A guided air cylinder pushes this finger into a carton's path to stop it at the filling place. Datum: middle of the cylinder's front plate when extended; x against carton travel, y toward the cartons.
- Front plate: 91 mm wide, 38 mm high, two M6 threads at x ±15.
- The carton's leading face must stop at x 65. Its side wall runs at y 6.
- The finger must cover at least 25 mm of the leading face.
- Drawn back 50 mm, finger and screw heads must lie at least 3 mm behind the guide rail's face, which is at y −2.
- Push from the carton: 80 N.
- Indoors; 40 a year.

The finger must reach past the cylinder's own plate. That plate stands 2 mm ahead of the guide rail's face, so a carton rubbing along the rail would otherwise catch it first. A plain bar does it: 6061 aluminium, 40 × 30 mm, sawn to 94.5 mm. It runs from x −30 to 64.5, so its end stands 19 mm ahead of the plate and meets the carton half a millimetre from its place.

The 40 mm reach is a compromise. It covers 34 mm of the carton's face, yet drawn back the tip lies 8 mm behind the rail's face. Low M6 button heads, 3.3 mm high, take that to 4.7 mm.

Two 6.6 mm holes, 30 mm apart, go straight through, so long screws clamp the bar to the plate. At 80 N strength hardly matters; aluminium keeps the finger itself near 0.3 kg.

CAD program (build123d, mm):

```python
"""Stop finger. The front plate's face is y = 0; y points away from the cartons here, against the brief's y, so the finger reaches to y = -40."""

from build123d import *

CLEAR = {4: 4.5, 5: 5.5, 6: 6.6, 8: 9, 10: 11, 12: 13.5, 14: 15.5, 16: 17.5}
PUSHER_BOLT_SPAN = 30
STOP_REACH, STOP_FACE = 40, 64.5  # the stop finger's face stands ahead of its ram's plate; drawn back, it lies behind the rear rail, screws and all
PX = (1, 0, 0)
PY = (0, 1, 0)
PZ = (0, 0, 1)
CUT = Mode.SUBTRACT


def row(count, pitch, mid=0):
    return [mid + (k - (count - 1) / 2) * pitch for k in range(count)]


def pad(sketch, axis, a, b, mode=Mode.ADD):
    """Extrudes a sketch from a to b. Its two coordinates are y, z along X; x, z along Y; x, y along Z."""
    plane, way = {"X": (Plane.YZ.offset(a), PX), "Y": (Plane.XZ.offset(-a), PY), "Z": (Plane.XY.offset(a), PZ)}[axis]
    extrude(plane * sketch, amount=b - a, dir=way, mode=mode)


def discs(d, at=((0, 0),)):
    with BuildSketch() as sketch:
        with Locations(*at):
            Circle(d / 2)
    return sketch.sketch


def block(x0, x1, y0, y1, z0, z1, mode=Mode.ADD):
    with Locations(((x0 + x1) / 2, (y0 + y1) / 2, (z0 + z1) / 2)):
        Box(abs(x1 - x0), abs(y1 - y0), abs(z1 - z0), mode=mode)


def holes(d, at, axis, a, b):
    pad(discs(d, at), axis, min(a, b), max(a, b), CUT)


with BuildPart() as p:
    block(-30, STOP_FACE, -STOP_REACH, 0, -15, 15)
    holes(CLEAR[6], [(x, 0) for x in row(2, PUSHER_BOLT_SPAN)], "Y", -STOP_REACH, 0)

result = p.part
```
